A gripper's aluminium base plate is screwed to a robot's tool flange. This part centres the one on the other each time the gripper is changed. Datum: the plane where both meet, z toward the gripper.

- Flange: bore Ø63 H7, 8 deep. In its floor lies a flush grease plug, Ø8, 13.5 mm off centre, that has to stay within reach.
- Gripper plate: 15 thick, bore Ø50 right through. The ring stays in this plate when the gripper comes off.
- Six screws and a dowel carry the load and the torque; the ring only locates.
- 1,500 a year.

The ring steps from one bore to the other. Toward the flange it is Ø62.96 and 7.5 long: a free sliding fit that ends 0.5 mm short of the bore's floor, so the two plates meet first. Toward the gripper it is Ø50.06 and 12 long, pressed into the aluminium. The step between the two diameters lies against the plate and sets the depth.

A through bore of Ø36 leaves the grease plug open: its far edge is 17.5 mm off centre, and the bore's radius is 18. The wall is still 7 mm at its thinnest, stiff enough for the press fit.

It slides in and out of a steel flange for years, so I make it of C45 and not of the plate's aluminium. It is turned from bar and blackened.

The part in CadQuery (millimetres):

```python
"""Centring ring."""

import cadquery as cq

PLAY = 0.04  # off a spigot's diameter
TIGHT = 0.02  # on a pressed diameter
EDGE = 0.5

flange = (
    cq.Workplane("XY", origin=(0, 0, -7.5))
    .circle((63 - PLAY) / 2)
    .extrude(7.5)
    .edges("%CIRCLE")
    .chamfer(EDGE)
)

spigot = (
    cq.Workplane("XY")
    .circle((50 + 3 * TIGHT) / 2)
    .extrude(12)
    .faces(">Z")
    .edges()
    .chamfer(EDGE)
)

result = (
    flange.union(spigot)
    .faces(">Z")
    .workplane(origin=(0, 0, 12))
    .hole(36)
    .faces("<Z or >Z")
    .edges(cq.selectors.RadiusNthSelector(0))
    .chamfer(EDGE)
)
```
